Please design a holder that carries a small lamp board on a chromed pole of 20.64 mm. It must fit on or come off from the side, because the pole's ends are closed once the machine is built. It can be set at any height and angle, and is then fixed with a hand tool.

The board is 23 mm wide and 26 high, with a tongue reaching 6.5 mm further down. It stands upright, facing away from the pole. Its four holes take M2 screws: 8.5 mm to either side of the middle, one pair 6.1 mm above the board's centre and one 9.4 mm below. Soldered pins stick out behind it and need about 2 mm of room.

The board weighs only a few grams, but a plug is pushed into it from below. The pole must not be scratched. Indoors, four a year.

Coming off sideways calls for a holder that springs. It is a PETG block, 26 mm wide and 33 high, printed with the pole's seat upright so that its jaws bend along the layers.

The 20.7 mm seat is open at the rear. The jaws reach 3.5 mm past the pole's axis, where the opening is 19.5 mm, so they must spread by 1.2 mm to pass the pole. A slit 4 mm wide runs forward from the seat and leaves a web of 1.8 mm as the hinge.

An M3 screw crosses the slit just behind that web and draws the jaws tight. Its lock nut sits in a hexagonal pocket, so one key is enough. The grip against the plug's push is to be tested.

Four posts, 6 mm across and 2.4 high, keep the soldered pins off the block. Each has a 3 mm hole for a threaded M2 insert. The board bridges the slit, so it comes off before the holder does.

The part in OpenSCAD (millimetres):

```openscad
// Lamp holder. The cross screw draws its jaws tight on the pole; without screw and board they spring off it sideways.

$fn = 96;

EPS = 0.01;
EDGE = 0.5;  // lead-in chamfers
POLE_SEAT = 20.7;
M3_HOLE = 3.4;
NUT_PLAY = 0.3;
PRINT_EDGE = 0.8;
HOLDER_W = 26;
HOLDER_H = 33;
HOLDER_FRONT = 18;
HOLDER_BACK = 3.5;
HOLDER_SLIT = 4;
HOLDER_WEB = 1.8;
POST_D = 6;
POST_H = 2.4;
HOLDER_SCREW_Y = -13.3;
HOLDER_SCREW_Z = -1.6;
BOARD_HOLES = [for (x = [-8.5, 8.5], z = [6.1, -9.4]) [x, z]];
M3_NUT_W = 5.5;
M3_NUT_POCKET = 4;
INSERT_D = 3;
INSERT_DEPTH = 5.5;

module block() {
    depth = HOLDER_FRONT + HOLDER_BACK;
    translate([0, (HOLDER_BACK - HOLDER_FRONT) / 2, 0])
        linear_extrude(HOLDER_H, center = true)
            hull() {
                square([HOLDER_W - 2 * PRINT_EDGE, depth], center = true);
                square([HOLDER_W, depth - 2 * PRINT_EDGE], center = true);
            }
}

module pole_seat() {
    cylinder(h = HOLDER_H + 2 * EPS, d = POLE_SEAT, center = true);
    for (side = [0, 1])
        mirror([0, 0, side])
            translate([0, 0, HOLDER_H / 2 - EDGE])
                cylinder(h = EDGE + EPS, r1 = POLE_SEAT / 2, r2 = POLE_SEAT / 2 + EDGE + EPS);
}

module slit() {
    translate([-HOLDER_SLIT / 2, -HOLDER_FRONT + HOLDER_WEB, -HOLDER_H / 2 - EPS])
        cube([HOLDER_SLIT, HOLDER_FRONT - HOLDER_WEB, HOLDER_H + 2 * EPS]);
}

module cross_screw() {
    translate([-HOLDER_W / 2 - EPS, HOLDER_SCREW_Y, HOLDER_SCREW_Z])
        rotate([90, 0, 90]) {
            cylinder(h = HOLDER_W + 2 * EPS, d = M3_HOLE);
            cylinder(h = M3_NUT_POCKET + EPS, d = (M3_NUT_W + NUT_PLAY) / cos(30), $fn = 6);
        }
}

difference() {
    union() {
        difference() {
            block();
            pole_seat();
            slit();
            cross_screw();
        }
        for (p = BOARD_HOLES)
            translate([p[0], -HOLDER_FRONT + EPS, p[1]])
                rotate([90, 0, 0])
                    cylinder(h = POST_H + EPS, d = POST_D);
    }
    // for M2 inserts
    for (p = BOARD_HOLES)
        translate([p[0], -HOLDER_FRONT - POST_H + INSERT_DEPTH, p[1]])
            rotate([90, 0, 0])
                cylinder(h = INSERT_DEPTH + EPS, d = INSERT_D);
}
```
